One air hose has to feed five finger lines on a therapy glove. The part wanted splits the air. It sits in a small two-piece housing that isn't airtight itself.

Zero is the middle of the housing's flat floor; x runs along it. Four tubes leave forward at x = -24, -8, 8 and 24 mm, and two leave to the rear at x = -4.75 and 4.75 mm, all with their axes 5.3 mm above the floor. They are soft tubes of 4 mm bore and 7 mm outside, and swell to 7.6 mm where they are held. The lid's inside is 10.6 mm above the floor, and the walls are 16.3 mm ahead and behind. The room is 65.6 mm long with half-round ends, so at x = -24 and 24 mm the front wall is only 14.5 mm ahead. Screw posts 7.4 mm thick stand at (0, 11), (-16, -11) and (16, -11). The floor is ABS and can carry two ribs 1.2 mm high, which make a groove to suit your outline; the bottom of the groove is the flat floor itself.

Air runs from -60 to +100 kPa, at up to 4 L/min. 30,000 a year.

A closed chamber with six outlets can't be moulded in one piece without a lost core. I leave the bottom open and let the housing's floor close it. The rim stands in the floor's groove and is solvent-cemented all round, which is why I choose ABS.

The chamber is 56 × 8 mm with 1.2 mm walls and stands 10.1 mm high, 0.5 mm under the lid. Pressure lifts it with 0.1 × 53.6 × 5.6 = 30 N. The cemented rim is about 124 mm long and 1.2 mm deep, so even one side of it sees only 0.2 MPa.

The barbs are 6 mm long, 5 mm thick and 5.6 mm at the crest, for a 4 mm tube. At the rear they stand 9.5 mm apart, which leaves 1.9 mm between the swollen tubes. The airways are 2.5 mm.

The mould parts through the barbs' axes, so their crests come free, and a pin forms each airway.

The part in CadQuery (millimetres):

```python
"""Distributor. One chamber with six barbs; its rim is solvent-cemented all round into the groove on the housing's floor, which closes it.
z = 0 is on the barbs' axes, 5.3 mm above that floor; +y is forward."""

import cadquery as cq

DRAFT = 1
BARB_D, BARB_CREST, BARB_L, AIRWAY_D = 5, 5.6, 6, 2.5  # for 4 x 7 tube
MANIFOLD_H = 13
MANIFOLD_WALL = 1.2
FRONT_PORTS = [16 * (k - 1.5) for k in range(4)]
REAR_PORTS = [-4.75, 4.75]
CHAMBER_L, CHAMBER_W, CHAMBER_WALL = 56, 8, 1.2


def barb(root):
    """A barb along y for 4 x 7 tube, as (r, y) corners from its root."""
    return [(BARB_D / 2, root), (BARB_D / 2, root + BARB_L - 2.5), (BARB_CREST / 2, root + BARB_L - 2.5), (BARB_D / 2 - 0.2, root + BARB_L)]


def turned(corners):
    """A solid of revolution about the y axis."""
    profile = [(0, corners[0][1]), *corners, (0, corners[-1][1])]
    return cq.Workplane("XY").polyline(profile).close().revolve(360, (0, 0), (0, 1))


PORTS = [(x, 1) for x in FRONT_PORTS] + [(x, -1) for x in REAR_PORTS]
FLOOR_Z = MANIFOLD_WALL - MANIFOLD_H / 2


def chamber(inset):
    return cq.Sketch().rect(CHAMBER_L - 2 * inset, CHAMBER_W - 2 * inset).vertices().fillet(2.5 - inset)


def chamber_room():
    return (
        cq.Workplane("XY", origin=(0, 0, FLOOR_Z))
        .placeSketch(chamber(CHAMBER_WALL))
        .extrude(-2 * FLOOR_Z - 0.5 - CHAMBER_WALL, taper=DRAFT)
    )


upper = cq.Workplane("XY").placeSketch(chamber(0)).extrude(-FLOOR_Z - 0.5, taper=DRAFT).edges(">Z").fillet(1.2)
lower = cq.Workplane("XY").placeSketch(chamber(0)).extrude(FLOOR_Z, taper=DRAFT).edges("<Z").chamfer(0.3)
part = upper.union(lower)

port = turned([(BARB_D / 2, 0), *barb(CHAMBER_W / 2)[1:]])
for x, side in PORTS:
    airway = cq.Workplane("XZ", origin=(x, 0, 0)).circle(AIRWAY_D / 2).extrude(-side * (CHAMBER_W + BARB_L))
    part = part.union(port.rotate((0, 0, 0), (0, 0, 1), 90 - 90 * side).translate((x, 0, 0))).cut(airway)

result = part.cut(chamber_room())
```
